- Closes the open underside of a drone's hollow arm, over its wires and motor screws. One design must fit both the left and the right arm.
- Datum: arm hinge axis, x toward the motor, arm underside at z 0; mm.
- Arm opening: 6.6 wide from x 6; 8.6 wide from x 24 to 61; round, 19.4 across, about x 75.
- The underside rises by 1.7 between x 23 and x 17, toward the hinge.
- Two bosses at x 29 and 58 end at z 2.4, with pilot holes for 1.4 x 4 screws (head 2.7 across, 1.15 high).
- Motor screw heads hang down to z 1.3.
- A lamp window with rounded ends, 8 x 3.4, sits at x 43.5.
- The motor draws cooling air through two 3 mm holes above the round end.
- Outdoors, dry; only handling loads.
- 100,000 a year.

Because one cover must serve both hands, every feature is symmetrical about the arm's centre line. That saves a second mould.

It is a plate of ABS, 1.1 mm thick, which leaves 0.2 mm under the motor screw heads. It sits inside the arm's opening with 0.1 mm of play a side and follows the step in the underside, so the two finish flush.

At each screw the plate rises into a small cup that meets the boss at 2.4 mm. The recess is 1.4 deep, so the 1.15 mm head lies below the surface with 1 mm of plastic under it. The window's slot has 0.1 mm of play all round.

Five slots, each 7 x 1.8 mm, open the round end. Together they give nearly 60 mm² against 14 for the two holes above, so the cover doesn't choke the motor's air. All openings face the parting direction and need no slides.

The model, in CadQuery:

```python
"""Rear cover."""

import math
import cadquery as cq

THIN = 1.0
PLATE_T = 1.1
DRAFT = 1.0
SMALL_CLEAR = 1.8
SMALL_HEAD = 3.1
PLAY = 0.1
LENGTH = 75
ARM_W = 10.6
NECK_LOW = 1.7
NECK_RAMP = (17, 23)
GROOVE_R = 5.9
NECK_WALL = 2
NECK_END = 24
POD_NECK = 14
POD_D = 21.4
COVER_SCREWS, COVER_CUP, LAMP_X = (29, -17), 2.4, 43.5  # from the pivot, and back from the motor

screws = [(COVER_SCREWS[0], 0), (LENGTH + COVER_SCREWS[1], 0)]

# Closes the arm from below
cover = cq.Workplane("XY").center(LENGTH, 0).circle(POD_D / 2 - THIN - PLAY).extrude(4)
for start, end, wall in (
    (GROOVE_R + 0.2, LENGTH, NECK_WALL),
    (NECK_END + 2 * PLAY, LENGTH - POD_NECK - 2 * PLAY, THIN),
):
    strip = (
        cq.Workplane("XY", origin=(start, 0, 0))
        .box(end - start, ARM_W - 2 * (wall + PLAY), 4, centered=(False, True, False))
    )
    cover = cover.union(strip)

# The arm's underside, which rises to the neck
plate = (
    cq.Workplane("XZ")
    .polyline([
        (-40, NECK_LOW),
        (NECK_RAMP[0], NECK_LOW),
        (NECK_RAMP[1], 0),
        (140, 0),
        (140, PLATE_T),
        (NECK_RAMP[1], PLATE_T),
        (NECK_RAMP[0], NECK_LOW + PLATE_T),
        (-40, NECK_LOW + PLATE_T),
    ])
    .close()
    .extrude(50, both=True)
)
cover = cover.intersect(plate)

posts = (
    cq.Workplane("XY", origin=(0, 0, THIN / 2))
    .pushPoints(screws)
    .circle(SMALL_HEAD / 2 + 1)
    .extrude(COVER_CUP - THIN / 2, taper=DRAFT)
)
cups = (
    cq.Workplane("XY", origin=(0, 0, -1))
    .pushPoints(screws)
    .circle(SMALL_HEAD / 2 + COVER_CUP * math.tan(math.radians(DRAFT)))
    .extrude(COVER_CUP, taper=DRAFT)
)
cover = cover.union(posts).cut(cups)

screw_holes = cq.Workplane("XY").pushPoints(screws).circle(SMALL_CLEAR / 2).extrude(4)
lamp_slot = (
    cq.Workplane("XY")
    .center(LAMP_X, 0)
    .slot2D(8 + 2 * PLAY, 3.4 + 2 * PLAY)
    .extrude(4)
)
vents = (
    cq.Workplane("XY")
    .pushPoints([(LENGTH - 7 + 3 * k, 0) for k in range(5)])
    .slot2D(7, 1.8, 90)
    .extrude(4)
)

result = cover.cut(screw_holes).cut(lamp_slot).cut(vents)
```
